Control terminals at 220 V sit behind an opening in the front of an indoor switchgear cell, and need a door that sits flush with the front. The opening is 530 wide and 348 high. From the middle of its lower edge, with x running to the left as seen from the front, two bought hinges on the right have 4.9 mm holes at x -250, at heights 41, 75, 271 and 305. A quarter-turn latch with a standard 22 mm fixing goes at x 228, height 174. At both sides a lip, 20 mm behind the front face and 15 wide, stops the door. An earth lead from the cell's frame goes on a bought M6 weld stud on the door's back, at x -195, height 58. The door carries no other equipment, is opened by hand a few times a year and is seen by everyone who passes. 400 a year.

A flat 2 mm plate would flex at its free corners, and its face would lie 18 mm too deep against the lips. Folding all four edges back by 20 mm solves both: the flanges rest on the lips and the face comes flush with the front.

The tray is 524 x 342, which leaves 3 mm all round for hinge play and paint. It is cut by laser from 2 mm mild steel and folded. At this thickness it weighs about 3.3 kg, light enough for two hinges. Mild steel takes powder coating well, which suits a visible face.

The side flanges stop 5 mm short of the corners, as do the upper and lower ones, so the bends don't collide and no corner needs welding. Four 4.9 holes take the hinges' rivets and one 22.5 hole takes the latch. There are no other openings, so fingers stay away from the terminals. The earth stud isn't in the program: it is welded to the back before coating, with its flange and thread masked. A loose 220 V wire could make an unearthed door live, and painted hinges are no sure path to earth.

The part in CadQuery (millimetres):

```python
"""Terminal door."""

import cadquery as cq


def both(*values):
    return [side * v for v in values for side in SIDES]


WIDTH = 800
HALF = WIDTH / 2
SIDES = (-1, 1)
T = 2  # body sheet, and its inner bend radius
RIVET_HOLE = 4.9
FRONT_POST_W = 135
REBATE_D = 20
DOOR_GAP = 3
DOOR_HALF = HALF - FRONT_POST_W - DOOR_GAP
DOORS = {"Cable door": (103, 573), "Terminal door": (605, 947), "Relay door": (1057, 1893)}
HINGES_Z = {"Cable door": (170, 505), "Terminal door": (660, 890), "Relay door": (1100, 1800)}
LATCHES_Z = {"Cable door": (205, 471), "Terminal door": (776,), "Relay door": (1180, 1850)}
HINGE_X = -DOOR_HALF - DOOR_GAP / 2
HINGE_RIVET_X = 13.5
HINGE_RIVET_Z = 17
LATCH_X = 228
DEVICE_HOLE = 22.5  # 22 mm hole


def holes(spots, d, depth=T):
    return cq.Workplane("XZ").pushPoints(spots).circle(d / 2).extrude(depth)


def door_leaf(name):
    """A folded tray with its holes for hinges and latches. Origin: the middle of its lower front edge, 3 above the opening's; y points out of the cell."""
    low, high = DOORS[name]
    sides = (
        cq.Workplane("XY", origin=(0, -REBATE_D, 5))
        .box(2 * DOOR_HALF, REBATE_D, high - low - 10, centered=(True, False, False))
        .edges("|Z and >Y")
        .fillet(2 * T)
        .faces("<Y or |Z")
        .shell(-T)
    )
    ends = (
        cq.Workplane("XY", origin=(0, -REBATE_D, 0))
        .box(2 * (DOOR_HALF - 5), REBATE_D, high - low, centered=(True, False, False))
        .edges("|X and >Y")
        .fillet(2 * T)
        .faces("<Y or |X")
        .shell(-T)
    )
    rivets = [(HINGE_X + HINGE_RIVET_X, z + d - low) for z in HINGES_Z[name] for d in both(HINGE_RIVET_Z)]
    latches = [(LATCH_X, z - low) for z in LATCHES_Z[name]]
    return sides.union(ends).cut(holes(rivets, RIVET_HOLE)).cut(holes(latches, DEVICE_HOLE))


result = door_leaf("Terminal door")
```
